- Job: cover a fibre splice tray, fold back onto the bench and stay attached. 200,000 a year, at low cost.
- Datum: tray centre, Z = 0 on the wall tops, X across.
- Tray outline: X ±52.5 to Y ±42, narrowing to ±50 at Y ±49.5. Corner channels 16 wide end at Y ±81. Between them, arches rise from Y ±73 to ±85.
- Comb teeth reach Z -0.2; keep clear.
- Hinge sockets: axis X -54, Z +1.5; bores 3.1, from Y ±61 to ±66; snap mouths 2.1 wide, facing -X. Fit by hand; hold when shut, upright and at 186°.
- Catch on the tray: sprung barb at Y 0, 3 wide, tip X 50.3, Z -1; underside falls 30° inward. Its stem's face, X 49.1, bends toward -X. The wall gap round it is 7.8 wide.
- Thumb force: up to 25 N.
- Height limit: Z +6.
- -40 to +55 °C.

Cover, hinge and catch can be one ABS injection moulding, which avoids a metal pin and a separate clip. The plate follows the tray's outline at an even 1.5 mm, to limit warp. Its inner face is flat, clear of the teeth, with one fine groove along the middle.

Two 2 mm arms run over the outer face to 5 mm knuckles, which leave 0.3 mm to each socket. The pins are 2.8 mm, with flats 2.35 mm apart. The flats face the 2.1 mm mouths at 65° open, an angle nobody rests the lid at. Shut, upright or at 186°, the round of the pin bars the way. The flats face the mouths again at 245°, which the lid reaches if it hangs clear of the bench; there only 0.25 mm of snap holds the pins, so don't leave it hanging.

At the free edge a lug 6.6 mm wide enters the wall gap and stands 1 mm proud for a thumbnail. Its cheeks are 4 mm apart and clear the barb. The bar between them overlaps the barb by 0.87 mm, and its 30° ramp pushes the barb aside on closing. The opening above the bar needs a side core; the rest releases with the mould's two halves.

CAD program (FreeCAD, mm):

```python
"""Lid. Its inner face lies on z = 0."""

import math
import FreeCAD as App
import Part
from FreeCAD import Vector

LENGTH, WIDTH = 170, 105
EAR_X, EAR_Y, EAR_W = 50, 81, 16  # the four corner channels
NOTCH_Y, NOTCH_R = 73, 1.5  # where an arched end meets a channel
SWELL_FROM, SWELL_TO, SWELL_R = 49.5, 42, 10  # the long sides swell to the full width
HEIGHT = 10
DRAFT = 1
HINGE_X, HINGE_Y, HINGE_Z = -54, 61, 11.5  # HINGE_Z is over the tray's underside, which lies HEIGHT below the wall tops
PIN_D, PIN_CHAMFER = 2.8, 0.4
PIN_FLATS, SNAP_AT = 2.35, 65  # they pass the socket's mouth with the lid this far open, or half a turn further
SOCKET_L = 5
END_PLAY = 0.3
KNUCKLE_D, KNUCKLE_L, ARM_L, ARM_END_H = 5, 2, 14, 0.8
PIN_Z = HINGE_Z - HEIGHT  # over the lid's inner face
BARB_LEAD = 30
LID_T, LID_CORNER_R, LID_EDGE_R = 1.5, 1, 0.5
LINE_W, LINE_DEPTH, LINE_DRAFT = 0.8, 0.3, 20
LUG_X, LUG_L, LUG_W, LUG_H, LUG_WALL = 49.4, 4.1, 6.6, 3.5, 1.3  # it stands out of the edge for a thumbnail
EYE_H, BAR_RAMP = 1.55, 1  # the opening over the lug's bar, and the bar's lead-in


def lean(height, angle=DRAFT):
    return height * math.tan(math.radians(angle))


def prism(points, direction):
    """The polygon through the points, extruded along direction."""
    return Part.Face(Part.makePolygon(points + points[:1])).extrude(direction)


def hinge_rod(diameter, from_y, length):
    """A cylinder on the hinge axis, running toward +y."""
    rod = Part.makeCylinder(diameter / 2, length)
    rod.Placement = App.Placement(Vector(HINGE_X, from_y, PIN_Z), App.Rotation(Vector(1, 0, 0), -90))
    return rod


def corner_arc(before, corner, after, radius):
    """Start, middle and end of the arc that rounds a corner between two lines."""
    to_before = (before - corner).normalize()
    to_after = (after - corner).normalize()
    half_angle = to_before.getAngle(to_after) / 2
    reach = radius / math.tan(half_angle)
    middle = (to_before + to_after).normalize() * (radius / math.sin(half_angle) - radius)
    return [corner + to_before * reach, corner + middle, corner + to_after * reach]


def outline(inset=0):
    """Plan of the lid, drawn in by inset: arched ends, four ears and swelling sides."""
    notch_x = EAR_X - EAR_W
    rise = LENGTH / 2 - NOTCH_Y
    arch_r = (notch_x**2 + rise**2) / (2 * rise)
    arch_center = Vector(0, LENGTH / 2 - arch_r, 0)
    swell_shift = inset * math.tan(math.atan2(WIDTH / 2 - EAR_X, SWELL_FROM - SWELL_TO) / 2)

    end_y = LENGTH / 2 - inset
    notch_x += inset
    arch_r -= inset
    ear_x, ear_y = EAR_X - inset, EAR_Y - inset
    swell_from, swell_to = SWELL_FROM - swell_shift, SWELL_TO - swell_shift

    # The notch is rounded between the arch and the straight flank of the ear
    notch_r = NOTCH_R + inset
    center_x = notch_x - notch_r
    center = arch_center + Vector(center_x, math.sqrt((arch_r + notch_r) ** 2 - center_x**2), 0)
    on_arch = arch_center + (center - arch_center) * (arch_r / (arch_r + notch_r))
    on_ear = Vector(notch_x, center.y, 0)
    middle = center + ((on_arch - center) + (on_ear - center)).normalize() * notch_r

    # Inner corners grow with the inset, outer ones shrink
    path = [
        on_ear,
        Vector(notch_x, ear_y, 0),
        Vector(ear_x, ear_y, 0),
        Vector(ear_x, swell_from, 0),
        Vector(WIDTH / 2 - inset, swell_to, 0),
        Vector(WIDTH / 2 - inset, 0, 0),
    ]
    radii = [LID_CORNER_R - inset, LID_CORNER_R - inset, SWELL_R + inset, SWELL_R - inset]
    side = [[on_arch, middle, on_ear]]
    side += [corner_arc(*corner) for corner in zip(path, path[1:], path[2:], radii)]

    right = side + [[Vector(p.x, -p.y, 0) for p in reversed(arc)] for arc in reversed(side)]
    left = [[Vector(-p.x, -p.y, 0) for p in arc] for arc in right]
    edges = []
    for arcs, arch_y, next_arcs in ((right, -end_y, left), (left, end_y, right)):
        for arc, next_arc in zip(arcs, arcs[1:]):
            edges.append(Part.Arc(*arc).toShape())
            edges.append(Part.makeLine(arc[2], next_arc[0]))
        edges.append(Part.Arc(*arcs[-1]).toShape())
        edges.append(Part.Arc(arcs[-1][2], Vector(0, arch_y, 0), next_arcs[0][0]).toShape())
    return Part.Wire(edges)


def hinge_pin():
    """A pin of the lid, pointing away from the middle of the tray."""
    flats = Part.makeBox(
        PIN_FLATS, LENGTH, KNUCKLE_D, Vector(-PIN_FLATS / 2, -LENGTH / 2, -KNUCKLE_D / 2)
    )
    flats = flats.rotated(Vector(0, 0, 0), Vector(0, 1, 0), SNAP_AT - 90)
    flats = flats.translated(Vector(HINGE_X, 0, PIN_Z))
    pin = hinge_rod(PIN_D, HINGE_Y - KNUCKLE_L / 2, KNUCKLE_L / 2 + SOCKET_L)
    tip = [e for e in pin.Edges if e.BoundBox.YMin > HINGE_Y]
    return pin.makeChamfer(PIN_CHAMFER, tip).common(flats)


def lug_gap():
    """The space between the cheeks of the lid's lug, which opens outward and downward."""
    half, length = LUG_W / 2 - LUG_WALL, 2 * LUG_L
    # Running down at 45 degrees, the outward flare gives the same draft downward
    return prism(
        [
            Vector(LUG_X, -half, 0),
            Vector(LUG_X + length, -half - lean(length), 0),
            Vector(LUG_X + length, half + lean(length), 0),
            Vector(LUG_X, half, 0),
        ],
        Vector(-LUG_H, 0, -LUG_H),
    )


def lid_line():
    """The fine groove along the lid's inner face."""
    bottom, top = LINE_W / 2, LINE_W / 2 - lean(LINE_DEPTH, LINE_DRAFT)
    section = [(-bottom, 0), (bottom, 0), (top, LINE_DEPTH), (-top, LINE_DEPTH)]
    return prism([Vector(x, -LENGTH, z) for x, z in section], Vector(0, 2 * LENGTH, 0))


# Plate, with a fine line along its inner face
plate = Part.makeLoft([outline(), outline(lean(LID_T)).translated(Vector(0, 0, LID_T))], True, True)
top_edges = [e for e in plate.Edges if e.BoundBox.ZMin > LID_T / 2]
lid = plate.makeFillet(LID_EDGE_R, top_edges).cut(lid_line())

# Hinge arms, which run on as ribs over the outer face and thin toward their crests
end_x, crest = HINGE_X + ARM_L, PIN_Z + KNUCKLE_D / 2
half, half_crest = KNUCKLE_L / 2, KNUCKLE_L / 2 - lean(KNUCKLE_D)
arm_y = HINGE_Y - END_PLAY
section = [
    (-half, -KNUCKLE_D), (half, -KNUCKLE_D), (half, 0),
    (half_crest, KNUCKLE_D), (-half_crest, KNUCKLE_D), (-half, 0),
]
arm_section = prism(
    [Vector(0, arm_y - KNUCKLE_L / 2 + y, PIN_Z + z) for y, z in section],
    Vector(-WIDTH, 0, 0),
)
profile = [(HINGE_X, 0), (end_x, 0), (end_x, LID_T), (end_x - ARM_END_H, LID_T + ARM_END_H), (HINGE_X, crest)]
arm = prism([Vector(x, arm_y, z) for x, z in profile], Vector(0, -KNUCKLE_L, 0))
arm = arm.fuse(hinge_rod(KNUCKLE_D, arm_y - KNUCKLE_L, KNUCKLE_L)).removeSplitter()
arm = arm.common(arm_section).fuse(hinge_pin()).removeSplitter()
lid = lid.fuse(arm).fuse(arm.mirror(Vector(0, 0, 0), Vector(0, 1, 0)))

# U-shaped lug of the catch; an opening in its back leaves the bar that the barb holds
draw = lean(LUG_H)
lug = Part.makeWedge(
    0, 0, -LUG_W / 2, -LUG_W / 2 + draw, draw,
    LUG_L, LUG_H, LUG_W / 2, LUG_W / 2 - draw, LUG_L - draw,
)
lug = lug.rotated(Vector(0, 0, 0), Vector(1, 0, 0), -90).translated(Vector(LUG_X, 0, 0))
ramp_h = LUG_H - BAR_RAMP / lean(1, BARB_LEAD)
bar_l = LUG_W - LUG_WALL
profile = [
    (lean(EYE_H), -EYE_H), (lean(ramp_h), -ramp_h), (BAR_RAMP, -LUG_H), (LUG_WALL, -LUG_H),
    (LUG_WALL + lean(LUG_H - EYE_H), -EYE_H),
]
bar = prism([Vector(LUG_X + x, -bar_l / 2, z) for x, z in profile], Vector(0, bar_l, 0))
lid = lid.fuse(lug.cut(lug_gap()).fuse(bar)).removeSplitter()

result = lid
Part.show(result)
```
